Every valve of this water pump closes on a replaceable seat, six to a pump and 18,000 a year.

Heights are from the shoulder in the valve's pocket. Below it the bore is 30 mm and 13.5 mm deep; a puller's hook must get under the seat there. Above it only 34.5 mm is clear. A flat 26 mm disc closes at 7 mm, with 138 bar above it, 24 times a second. A plastic cage with a 28.4 mm bore stands at 3 mm, pressed down with 297 N; its two barbs reach in to 27.2 mm across, between 4.2 and 4.6 mm, and should hold seat and cage together when they are lifted out. An O-ring, 26.5 x 2, with a 1.4 mm backup ring seals the outside. The flow, 1.5 L/s at its peak, needs a 22 mm passage. Fresh water, 60 °C.

The disc lands with 13.8 MPa on 26 mm, or 7.3 kN. On the ring between the 22 mm bore and the disc's edge that makes 49 MPa. Stainless 316 takes it and resists the water. The seat is turned from bar in two chuckings, and its top is ground flat.

A 34 mm flange, 3 mm thick, rests on the shoulder and carries the cage. The 29.95 mm spigot goes 10.5 mm into the bore, which leaves 3 mm beneath for the hook. A long chamfer leads it in.

The spigot's groove has a 26.8 mm root, which squeezes the O-ring by 20%. It is 4.15 mm wide, to take the backup ring on the low-pressure side.

Above the flange a 27 mm neck, 2 mm high, lies under a 27.8 mm rim. The cage's barbs snap in there, so cage and seat come out together.

The model, in CadQuery:

```python
"""Valve seat."""

import cadquery as cq

PLAY = 0.05
GROOVE_W = 4.15
SEAT_D = 30
SEAT_L = 10.5
SEAT_BORE = 22
SEAT_FLANGE, SEAT_BOSS, SEAT_GROOVE, SEAT_NOSE = (34, 3), (27.8, 7), (26.8, -6.6), (1.5, 2.5)
SNAP_D = 27
SNAP_H = 2


def turned(corners):
    """A solid of revolution about z, from corners (diameter, z)."""
    return (
        cq.Workplane("XZ")
        .polyline([(d / 2, z) for d, z in corners])
        .close()
        .revolve(360, (0, 0, 0), (0, 1, 0))
    )


def ring(bore, outer, z0, z1):
    return cq.Workplane("XY", origin=(0, 0, z0)).circle(outer / 2).circle(bore / 2).extrude(z1 - z0)


spigot, (flange, flange_h), (boss, boss_h), (root, z) = SEAT_D - PLAY, SEAT_FLANGE, SEAT_BOSS, SEAT_GROOVE
seat = turned([
    (SEAT_BORE, -SEAT_L),
    (spigot - 2 * SEAT_NOSE[0], -SEAT_L),
    (spigot, SEAT_NOSE[1] - SEAT_L),
    (spigot, 0),
    (flange, 0),
    (flange, flange_h),
    (SNAP_D, flange_h),
    (SNAP_D, flange_h + SNAP_H),
    (boss, flange_h + SNAP_H),
    (boss, boss_h - 1),
    (boss - 1, boss_h),
    (SEAT_BORE, boss_h),
]).cut(ring(root, SEAT_D, z, z + GROOVE_W))

result = seat
```
